- Holds one removable rotor arm of a drone. The crew pulls the arm out and refits it by hand.
- Datum: the arm's inner end, x outward, z up from its axis.
- Arm: rectangular tube, 25 wide and 38 high, corner radius 6. It has an open slot for a 4 mm cross bolt at x = 11, and a vertical 5.2 mm hole at x = 28.
- Clamp: an M5 thumb bolt from below, with a 10 mm nose that must press on the tube itself, and a knurled M5 nut on top of the socket, at z = 22.
- Frame: two plates, inner faces at z = ±22, with 4.5 mm holes at x = −11 and −31, y = ±7.
- Two plugs, together 20 wide and 23 high, lie just inboard of the tube and come out with it. They are 7 mm apart, so one passes above the cross bolt and one below.
- The body shell leaves a slot 32 mm wide. Nothing may reach inboard of x = −46.
- Load: 65 N up at x = 446.
- 100 a year, for outdoor use.

The socket does two jobs end to end, so I mill it from one 6061 block, 84 by 30 by 44 mm. The outer 46 mm grip the tube; the inner 38 mm bolt to the frame.

The pocket is 25.2 by 38.2 mm, and all the vertical play lies under the tube. The thumb bolt's nose passes through a 10.5 mm hole in the floor and presses the tube against the roof, which is 3 mm thick. A 0.5 mm chamfer at the mouth helps the arm in.

The load's moment at the frame screws is 65 N × 467 mm = 30 N m, or 690 N in each plate. The inner duct is 24 by 28 mm. That passes the plugs and leaves 8 mm of metal above and below for four M4 threads each.

Between those screws a 16 mm upright hole and a 20 mm cross hole take out idle metal; 2.2 mm remains beside each thread. The block is milled from top, bottom, one side and both ends.

The model, in CadQuery:

```python
"""Arm socket."""

import cadquery as cq


def corners(x, y, centre=(0, 0)):
    return [(centre[0] + sx * x, centre[1] + sy * y) for sx, sy in ((1, 1), (-1, 1), (-1, -1), (1, -1))]


LEAD_IN = 0.5
ARM_W, ARM_H, ARM_CORNER = 25, 38, 6
ARM_FIT = 0.2
FITTING_W, FITTING_H = 30, 44
SOCKET_OUT, SOCKET_IN, SOCKET_CORNER = 46, 38, 2  # each way from the tube's end
SOCKET_DUCT = (24, 28, 5.5)
SOCKET_WINDOW_X, SOCKET_WINDOWS = -21, (16, 20)  # lightening holes inside the body shell: upright between the screws, and across
SOCKET_BOLTS = corners(10, 7, (SOCKET_WINDOW_X, 0))
CROSS_BOLT_X = 11
LOCK_BOLT_X = 28
THUMB_NOSE = (10, 4)


def rounded_rect(width, height, radius):
    return cq.Sketch().rect(width, height).vertices().fillet(radius).reset()


def upright(points, d):
    return cq.Workplane("XY").pushPoints(points).circle(d / 2).extrude(FITTING_H / 2, both=True)


def across(x, d):
    return cq.Workplane("XZ").center(x, 0).circle(d / 2).extrude(FITTING_W / 2, both=True)


def arm_seat():
    return rounded_rect(ARM_W + ARM_FIT, ARM_H + ARM_FIT, ARM_CORNER + ARM_FIT / 2)


socket = (
    cq.Workplane("XY", origin=((SOCKET_OUT - SOCKET_IN) / 2, 0, 0))
    .placeSketch(rounded_rect(SOCKET_OUT + SOCKET_IN, FITTING_W, SOCKET_CORNER))
    .extrude(FITTING_H / 2, both=True)
)

# all the play lies under the tube
seat = cq.Workplane("YZ", origin=(0, 0, -ARM_FIT / 2)).placeSketch(arm_seat()).extrude(SOCKET_OUT)
socket = socket.cut(seat)
mouth = socket.faces(">X").val().innerWires()[0]
socket = socket.newObject(mouth.Edges()).chamfer(LEAD_IN)

duct = cq.Workplane("YZ").placeSketch(rounded_rect(*SOCKET_DUCT)).extrude(-SOCKET_IN)
thumb_bore = (
    cq.Workplane("XY")
    .center(LOCK_BOLT_X, 0)
    .circle((THUMB_NOSE[0] + 0.5) / 2)
    .extrude(-FITTING_H / 2)
)

socket = (
    socket.cut(duct)
    .cut(upright([(SOCKET_WINDOW_X, 0)], SOCKET_WINDOWS[0]))
    .cut(across(SOCKET_WINDOW_X, SOCKET_WINDOWS[1]))
    .cut(upright(SOCKET_BOLTS, 4))
    .cut(upright([(LOCK_BOLT_X, 0)], 5.2))
    .cut(thumb_bore)
    .cut(across(CROSS_BOLT_X, 4.2))
)

result = socket
```
